A hand-worked slide holds one corner of an upright cartridge on a table. Datum: x from the guide rail's centreline toward the cartridge, y backward from the cartridge's middle, z from the deck.

The rail has a T-slot 20 mm wide from z = 3 to 7, a 16 mm mouth and its top at z = 9. The cartridge's ear starts at x = 14.1; its upper face rises from z = 10.2 at y = -41 to 12.2 at y = -51. The cartridge's side is at x = 20.5. The slide shuts forward. A stop lies at y = -55, and a fixed block at y = -7.5 carries a 5 mm spring, 19 mm long when shut, seated 3 mm deep at x = 7.2, z = 13.2. A ball knob with an M4 stud goes at y = -39.

It must hold 250 N upward without play and open fully in 8 mm. 30 a year.

The ear's slope is 1 in 5, so the latch gets a lug with the same slope. Friction in nylon holds so flat a wedge, and it comes tight wherever the parts' tolerances put it.

Shut, the lug lies 6 mm over the ear. It can go 3 mm further, which takes up 0.6 mm of height, and an 8 mm pull clears it. The body therefore runs from y = -52 to -15.5, just that far from stop and block.

Runner, body and lug are one piece of sintered PA12; at 30 a year a mould would not pay. The runner is 19.3 mm wide and is drawn up against the slot's lips. The lug is 14 mm long and at least 6.6 mm high. With 250 N acting 4.9 mm from its root, the stress is about 12 MPa.

The spring sits in a 5.5 mm hole, 8 mm deep. The knob screws into a heat-set M4 insert. Its hole is 5.6 mm wide, to suit the usual insert: in a 5 mm hole, 0.6 mm too small, the insert would not start straight and would push up surplus plastic.

The model, in build123d:

```python
"""Front latch."""

from build123d import *

Y = Vector(0, 1, 0)
Z = Vector(0, 0, 1)
DRILL_POINT = 0.3  # height of a 118 degree point, in diameters
LATCH_X = 47.5
LATCH_W = 24
LATCH_RAIL_H = 9
T_SLOT_W, T_SLOT_Z, T_MOUTH = 20, (3, 7), 16
LATCH_TOP = 18
LATCH_PLAY = 0.4
LUG_L = 14
LUG_X = 27.8
EAR_TOP = 10.2
CATCH = 6
WEDGE_SLOPE = 1 / 5
WEDGE_L = 10
FRONT_LATCH = (-52, -15.5)
LEFT_KNOBS = (-39, 27)
LEFT_LUGS = ((-47, 1, 16), (41, -1, 16))
SPRING_D, SPRING_SEATS, PAIR_SPRING = 5, (3, 8), (7.2, 13.2)
HOLES = []  # each hole that has been drawn


def span(x, y, z, mode=Mode.ADD):
    """A block between two values of x, y and z."""
    with Locations((sum(x) / 2, sum(y) / 2, sum(z) / 2)):
        Box(*(abs(b - a) for a, b in (x, y, z)), mode=mode)


def across(width):
    return -width / 2, width / 2


def turned(outline, points=((0, 0, 0),), way=Z, mode=Mode.ADD):
    """An outline of (radius, distance) revolved about an axis through each point."""
    solid = Solid.revolve(Face(Wire.make_polygon([(r, 0, z) for r, z in outline])), 360, Axis.Z)
    with Locations(*[Plane(p, z_dir=way) for p in points]):
        add(solid, mode=mode)


def prism(face, plane, start, end, mode=Mode.ADD):
    """A sketch on a plane, extruded from start to end along the plane's normal."""
    extrude(plane.offset(start) * face, end - start, dir=plane.z_dir, mode=mode)


def outline(points, radius=0):
    with BuildSketch() as s:
        with BuildLine():
            Polyline(*points, close=True)
        make_face()
        if radius:
            fillet(s.vertices(), radius)
    return s.sketch


def oblong(a, b, radius=0):
    return outline([(a[0], b[0]), (a[1], b[0]), (a[1], b[1]), (a[0], b[1])], radius)


def hole(points, way, wall, **sizes):
    turned([(0, 0), *wall], points, way, Mode.SUBTRACT)
    HOLES.extend({"at": Vector(p), "way": way, **sizes} for p in points)


def bottom(d, depth, through):
    return [(d / 2, depth), (0, depth + (0 if through else DRILL_POINT * d))]


def flat_bottomed(points, way, d, depth):
    hole(points, way, [(d / 2, 0), *bottom(d, depth, True)], recess=(d, depth))


RUNNER_UNDER, LATCH_UNDER = T_SLOT_Z[0] + 0.3 + LATCH_PLAY, LATCH_RAIL_H + LATCH_PLAY  # a shut latch is wedged up against the lips of its T-slot


def runner(y, z, top):
    """What lies in a latch rail's T-slot."""
    span(across(T_SLOT_W - 0.7), y, z)
    span(across(T_MOUTH - 0.7), y, (z[0], top))


def on_wedge(along):
    """The point of the face between lug and ear that lies so far behind the lug's tip."""
    return along, EAR_TOP + (CATCH - along) * WEDGE_SLOPE


def latch(side, y, knobs, lugs):
    """A slide on the rail at that side. Its lugs wedge over the cartridge's ears and take up all play; it is drawn back by its knob to let a cartridge in or out."""
    section = [on_wedge(0), on_wedge(WEDGE_L), (LUG_L, on_wedge(WEDGE_L)[1]), (LUG_L, LATCH_TOP), (0, LATCH_TOP)]
    runner(y, (RUNNER_UNDER, T_SLOT_Z[1]), LATCH_TOP)
    prism(oblong(across(LATCH_W), y, 1.5), Plane.XY, LATCH_UNDER, LATCH_TOP)
    for tip, opens, _ in lugs:
        lug = outline([(tip + opens * along, z) for along, z in section])
        prism(lug, Plane.YZ, *sorted((-side * (LATCH_W / 2 - 2), -side * (LATCH_X - LUG_X))))
    flat_bottomed([(0, k, LATCH_TOP) for k in knobs], -Z, 5.6, 7.5)  # for heat-set M4 inserts


with BuildPart() as p:
    latch(-1, FRONT_LATCH, LEFT_KNOBS[:1], LEFT_LUGS[:1])
    flat_bottomed([(PAIR_SPRING[0], FRONT_LATCH[1], PAIR_SPRING[1])], -Y, SPRING_D + 0.5, SPRING_SEATS[1])

result = p.part
```
